- Carries one half of a light curtain across the opening where reels are loaded; its partner stands 4.2 m away.
- Datum: the floor at the post's centre.
- Light curtain: 36 mm wide, 930 mm high, 40 mm deep, centred 740 mm above the floor. Two M5 screws lie 445 mm above and below its centre.
- A foot plate, 10 mm thick and 160 mm square, lies below and is anchored to the floor.
- A cap, 3 mm thick and 78 mm square, is welded on top and closes the post.
- People lean on it: 500 N at the top, which may move it by only a few millimetres.
- Reels swing past, so it should end below 1,300 mm.
- It must be easy to see. 40 a year.

The beam must stay on its partner, so stiffness decides. An 80 x 80 x 3 mm tube, 1,220 mm long, gives way by about 1.6 mm under 500 N at its top; the stress at the foot is 610 Nm / 22,300 mm³ = 27 MPa.

On its foot plate the post reaches 1,230 mm, 25 mm above the curtain, so a knock from above meets steel first. The flat face is about 70 mm wide and backs the 36 mm housing fully.

A 3 mm wall is thin for an M5 thread, and nobody can reach inside to hold a nut. Two 7 mm holes take blind rivet nuts instead, at 285 and 1,175 mm from the lower end. S235 tube is sawn and drilled, welded to its foot and cap, and painted before the rivet nuts go in.

CAD program (CadQuery, mm):

```python
"""Barrier post. z = 0 is the tube's lower end, on the foot plate and 10 mm above the floor; the light curtain is on the +X face."""

import cadquery as cq


def row(count, pitch):
    """Evenly spaced places about 0."""
    return [(k - (count - 1) / 2) * pitch for k in range(count)]


RIVET_NUT = {5: (7, 12), 6: (9, 15)}  # hole, length
FOOT_THICK = 10
POST = (80, 80, 3)
CURTAIN_SCREWS = [(0, y) for y in row(2, 890)]
BARRIER_TOP = 1230
BARRIER_Z = 740


def tube(section, length):
    """A hollow section (width along X, height along Y, wall) along Z; its corners are 1.5 walls round."""
    width, height, wall = section
    outside = (
        cq.Workplane("XY")
        .box(width, height, length, centered=(True, True, False))
        .edges("|Z")
        .fillet(1.5 * wall)
    )
    inside = (
        cq.Workplane("XY")
        .box(width - 2 * wall, height - 2 * wall, length, centered=(True, True, False))
        .edges("|Z")
        .fillet(0.5 * wall)
    )
    return outside.cut(inside)


curtain_holes = (
    cq.Workplane("YZ", origin=(POST[0] / 2, 0, BARRIER_Z - FOOT_THICK))
    .pushPoints(CURTAIN_SCREWS)
    .circle(RIVET_NUT[5][0] / 2)
    .extrude(-POST[2])
)

result = tube(POST, BARRIER_TOP - FOOT_THICK).cut(curtain_holes)
```
